Please design the bottom member of a three-limb transformer core. It carries the flux between limbs 490 mm apart, at 15.4 V a turn and 50 Hz, all year, so loss counts.

Datum: the member's underside, on the middle limb's centre line. The limbs are built symmetrically about mid-depth: strips 140 wide through the middle 170 of depth, 120 wide out to 270, 100 wide out to 352. The middle limb ends in a 90° point whose tip is half a strip width above the datum. The outer limbs end at 45°, lowest at the outside. Each half of a packet has five equal books, whose joints step by 4 along the member. Seen from the front, and counted from mid-depth outward, they run from 8 left to 8 right in the front half, and from 8 right to 8 left in the rear half.

Clamps press the front and rear faces, centred 50 above the datum. Two pads carry the underside at 330 either side. We need 300 a year.

The flux runs lengthwise, so I use grain-oriented steel, 0.27 thick, sheared to strip and stacked. Taking the limbs' three widths and depths gives the same 440 cm² gross, and about 1.63 T.

Each strip has 45° ends and a 90° notch half its width deep in the middle. The flux then changes direction at the joint instead of crossing the grain within a strip. The books are 17, 10 and 8.2 thick in the three packets, and each is shifted along its length to match the limbs, so no joint runs straight through the stack. Tips that would stick out are cropped, which keeps the widest packet within 1,120.

The books that the brief sets are too thick, though: each holds some 30 to 60 sheets, where a step-lap has one to three. Most of the flux can't slip past a joint through the neighbouring sheets and must jump the gap, which raises the magnetising current and the loss. I can't cure this in the yoke alone: against the limbs' thick books, thinner ones would clash by up to 16 at some joints and leave gaps as wide at others. So the yoke keeps to the brief, and I put the choice to the lead engineer before any core is stacked: keep these books and bear the loss, or have the five shifts repeat every ten sheets, two sheets to a step, through the whole depth of yokes and limbs alike. I advise the second. It takes the same strips, stacked in another order.

All widths lie flush at the underside. That gives the pads a flat seat, and it centres the outer packet, 100 high, exactly where the clamps press. The steps face upward. There are no bolt holes, as they would crowd the flux.

The part in FreeCAD (millimetres):

```python
"""Lower yoke. The origin lies at mid-depth, 70 above the datum."""

import FreeCAD as App
import Part
from FreeCAD import Vector

SIDES = (-1, 1)
PITCH = 490
PACKETS = ((140, 170), (120, 270), (100, 352))  # strip width, stack over that step
LAPS = (-8, -4, 0, 4, 8)  # step-lap: how far each book of strips is shifted along its length
LIMB_W, STACK = PACKETS[0][0], PACKETS[-1][1]


def step_lapped(corners):
    """Mitred strips stacked along y, packet by packet from the middle; corners gives a strip's outline from half its width and its lap."""
    books = []
    for (width, depth), (_, within) in zip(PACKETS, ((0, 0), *PACKETS)):
        book = (depth - within) / 2 / len(LAPS)
        length = 2 * PITCH + width
        room = Part.makeBox(length, STACK, LIMB_W, Vector(-length / 2, -STACK / 2, -LIMB_W / 2))
        for side in SIDES:
            for k, lap in enumerate(LAPS):
                y = -side * (within / 2 + (k + 0.5) * book) - book / 2
                points = [Vector(x, y, z + (width - LIMB_W) / 2) for x, z in corners(width / 2, side * lap)]
                outline = Part.Face(Part.makePolygon(points + points[:1]))
                strips = outline.extrude(Vector(0, book, 0))
                books += strips.common(room).Solids  # the tips are cropped
    return books[0].multiFuse(books[1:]).removeSplitter()


def corners(h, lap):
    notched = [(-PITCH - h, -h), (PITCH + h, -h), (PITCH - h, h), (h, h), (0, 0), (-h, h), (h - PITCH, h)]
    return [(x + lap, z) for x, z in notched]


result = step_lapped(corners)
Part.show(result)
```
